Solar panels on a satellite unfold together because wire loops link their hinges. Each hinge needs a pin that is also the pulley for such a loop. Twelve a year.

Heights from the end face of the blade that the pulley turns with, positive outward:

- That blade: aluminium, 12.00 bore, 0 to −12, outside diameter 32.
- The other blade: aluminium, 12.00 bore, −40 to −52, turns on the pin.
- Next to it a gap up to −53.1, then a DIN 6799 clip of size 9 keeps the pin in.
- The loop is 1.5 mm wire in a plane at +8. On the pulley it is linked to, the wire lies at a radius of 16.75, and both must turn equally.
- Wire load: up to 160 N, so 2.7 N m.
- One swing of 180° in orbit, dry, after a few on the ground.

Pin and pulley are turned as one piece, so no key or screw between them can slip and put the panels out of step. Phosphor bronze runs dry in the aluminium blade.

The pulley is 38 mm across and 12 thick. Its groove is 4 mm wide, centred at +8, with a floor of 32 mm, so the wire lies at 16 + 0.75 = 16.75 mm. At 3 mm the groove is twice as deep as the wire. A 20 mm collar holds the pulley 2 mm off the blade.

In a plain groove only friction would hold the wire, and that is not enough. Over half a turn, dry at a friction of 0.15, one strand can pull 1.6 times as hard as the other, so to bring 160 N the slack strand would need some 270 N, and nothing provides that. So the pulley has a pocket 5 mm across, milled in from the rim on the groove's middle, with a flat floor 14.2 mm from the axis. It takes a 4.8 mm ball swaged on the wire, which cannot pass along the 4 mm groove; the loop's designer is asked for one at each pulley. The pin is pressed in with the pocket square to the blade's panel, on the side away from the fold. At half swing the ball then sits in the middle of the wrap, and at either end of the swing it has only just come to where the wire leaves the pulley, still in its pocket.

The first 12 mm of the shank are 12.03 and are pressed into the blade. That grips with some 30 N m, over ten times what the loop can bring. Beyond it the shank is 11.95 and the other blade turns on it. The clip's groove, 9 mm across, starts at −53.1. It is 1.15 to 1.2 mm wide: the clip is 1.1 thick, and at the top of its tolerance it would not go into a groove of 1.1. The extra width is on the side away from the blade. A chamfer of 0.5 mm leads the shank in, and another breaks the pulley's outer edge. A sharp step at the 12.03 seat would shave the aluminium, so the seat has a taper from 11.95 over the 0.5 mm that go in first.

The part in CadQuery (millimetres):

```python
"""Pulley pin. The origin is the middle of the hinge: the end face from which the heights are given lies at z = 26, and +z points outward."""

import cadquery as cq

LEAD = 0.5  # lead-in chamfer
BLADE_H = 52
KNUCKLE_T = 12
BLADE_PLAY = 1.1
WING_PIN = 12
SYNC_D = 38
SYNC_T = 12
SYNC_LIFT = 8
CLIP = (9, 18.5, 1.1)  # DIN 6799: groove, outside, thickness
CLIP_GROOVE_W = 1.17  # made 1.15 to 1.2, so that every clip goes in
POCKET = (5, 14.2)  # for the 4.8 mm ball on the wire: diameter, and its flat floor from the axis

pulley = SYNC_D / 2
shaft = (WING_PIN - 0.05) / 2
seat = (WING_PIN + 0.03) / 2

top, clip = BLADE_H / 2, -BLADE_H / 2 - BLADE_PLAY
middle = top + SYNC_LIFT
low, high = middle - SYNC_T / 2, middle + SYNC_T / 2

profile = [
    (0, clip - 4),
    (shaft - LEAD, clip - 4),
    (shaft, clip - 4 + LEAD),
    (shaft, clip - CLIP_GROOVE_W),
    (CLIP[0] / 2, clip - CLIP_GROOVE_W),
    (CLIP[0] / 2, clip),
    (shaft, clip),
    (shaft, top - KNUCKLE_T),  # leads the seat into the blade
    (seat, top - KNUCKLE_T + LEAD),
    (seat, top),
    (10, top),
    (10, low),
    (pulley, low),
    (pulley, middle - 2),
    (pulley - 3, middle - 2),
    (pulley - 3, middle + 2),
    (pulley, middle + 2),
    (pulley, high - LEAD),
    (pulley - LEAD, high),
    (0, high),
]
pin = cq.Workplane("XZ").polyline(profile).close().revolve(360, (0, 0), (0, 1))

# toward -y, the side away from the fold
pocket = cq.Workplane("XZ", origin=(0, -POCKET[1], middle)).circle(POCKET[0] / 2).extrude(pulley)

result = pin.cut(pocket)
```
